- Job: ties two legs of a welding table together near the floor, and holds one end of a stretcher that runs to the opposite pair of legs.
- Datum: the floor, and the midpoint between the two legs.
- Legs: facing sides 265 mm to either side of the midpoint. Each offers a flat 30 mm wide, with a vent hole 183 mm up.
- Stretcher: hollow, 30 mm wide and 40 mm high, butts against the inner side at the midpoint, centred 183 mm up.
- Boots and brooms need 140 mm of free height below.
- People stand on it: 1,000 N at the middle.
- Hot air from the legs must pass through to the stretcher during welding and oven coating.
- 600 a year.

People will step on this rail, so it is sized as a beam. Rectangular tube 40 x 30 x 2 in S235 stands with its 40 mm side upright. The stress is 1,000 × 530 / 4 = 132.5 N·m on about 2,750 mm³, or 48 MPa.

The 30 mm width matches the flat on the legs, so plain square cuts seat without shaping. The 40 mm height matches the stretcher. Centred 183 mm up, the rail leaves 163 mm below it.

It is sawn to 530 mm, the distance between the legs. The open ends cover the vent holes in the legs. A single 5 mm hole in the middle of the inner side passes the air on into the stretcher, and the stretcher's end hides it.

The model, in OpenSCAD:

```openscad
// Cross rail. The origin is the middle of the tube, 183 mm above the floor; the stretcher is toward +y.

$fn = 96;

LEG = 40;
LEG_SPAN = 570;
RAIL_W = 30;
RAIL_H = 40;
RAIL_WALL = 2;
RAIL_R = 4;
VENT_D = 5;  // legs breathe through the rails, and these through the stretcher
RAIL_L = LEG_SPAN - LEG;

module rounded_rectangle(width, height, radius) {
    offset(r = radius)
        square([width - 2 * radius, height - 2 * radius], center = true);
}

module tube_section(width, height, wall, radius) {
    difference() {
        rounded_rectangle(width, height, radius);
        rounded_rectangle(width - 2 * wall, height - 2 * wall, radius - wall);
    }
}

difference() {
    rotate([90, 0, 90])
        linear_extrude(height = RAIL_L, center = true)
            tube_section(RAIL_W, RAIL_H, RAIL_WALL, RAIL_R);
    // Vent into the stretcher
    rotate([-90, 0, 0])
        cylinder(h = RAIL_W, d = VENT_D);
}
```
